The platform of a tilting furnace is built on a welded box, 1820 mm wide and 180 mm high between a 12 mm base plate and a 10 mm deck. This member closes the box at the rear and carries the platform's overhang.

- Heights count from the base plate, widths from the middle.
- Side members of the box, 180 × 70 × 9 channels with their flanges inward and their ends mitred at 45 degrees, meet it at both rear corners, at right angles.
- Two 12 mm webs inside the box end against it, 800 mm to each side.
- Four joists, 80 mm high and directly under the deck, are welded to its rear face at 295 and 885 mm to each side.
- A 21.3 mm cable conduit passes it at 700 mm to each side, 90 mm up.
- A load of 3 kN acts on the deck 655 mm behind it.
- The overhanging deck and its beams weigh 2.9 kN, centred 640 mm behind it.
- Everything near it is weldable mild steel, exposed to heat and slag dust.

We build 60 a year.

The member must fill a 180 gap, offer flat seats to both plates and a flat back to the joists. A 180 × 70 × 9 channel does that with one saw cut at each end; a plate girder would need two long seams more.

Its back faces rearward and is 1820 long. The flanges point into the box and are mitred at 45 degrees, so the side members join with closed corners. The inner webs fit between the flanges.

The overhang gives 3 kN × 0.655 m + 2.9 kN × 0.64 m = 3.8 kNm. Over the 180 height that is 21 kN in the deck and in the base plate, spread along their seams. The joists are only 80 high, so their lower flanges press with 48 kN in all on the 9 mm web between its flanges; I want a load test there.

Two 21.5 holes, 210 from each end at mid-height, pass the conduits. S235 welds without preheating.

The part in FreeCAD (millimetres):

```python
"""Rear girder. It lies along z from one end, its back on x = 0 and its flanges toward +x; y points up from its mid-height."""

import math

import FreeCAD as App
import Part
from FreeCAD import Vector

CHANNEL_180 = (70, 180, 9)
BOX_X = 910
CONDUIT_HOLE = 21.5
CONDUIT_X = 700
X = Vector(1, 0, 0)

GIRDER_HOLES = [(0, BOX_X + x, CONDUIT_HOLE) for x in (-CONDUIT_X, CONDUIT_X)]
section = CHANNEL_180
length = 2 * BOX_X
start = 45
end = 45
holes = GIRDER_HOLES

wide, high, wall = section
first, last = (wide * math.tan(math.radians(mitre)) for mitre in (start, end))
profile = Part.makePolygon([
    Vector(0, -high / 2, 0),
    Vector(wide, -high / 2, first),
    Vector(wide, -high / 2, length - last),
    Vector(0, -high / 2, length),
    Vector(0, -high / 2, 0),
])
bar = Part.Face(profile).extrude(Vector(0, high, 0))
bar = bar.cut(Part.makeBox(wide, high - 2 * wall, length + 2 * wide,
                           Vector(wall, wall - high / 2, -wide)))
for y, z, d in holes:
    bar = bar.cut(Part.makeCylinder(d / 2, wall, Vector(0, y, z), X))

result = bar
Part.show(result)
```
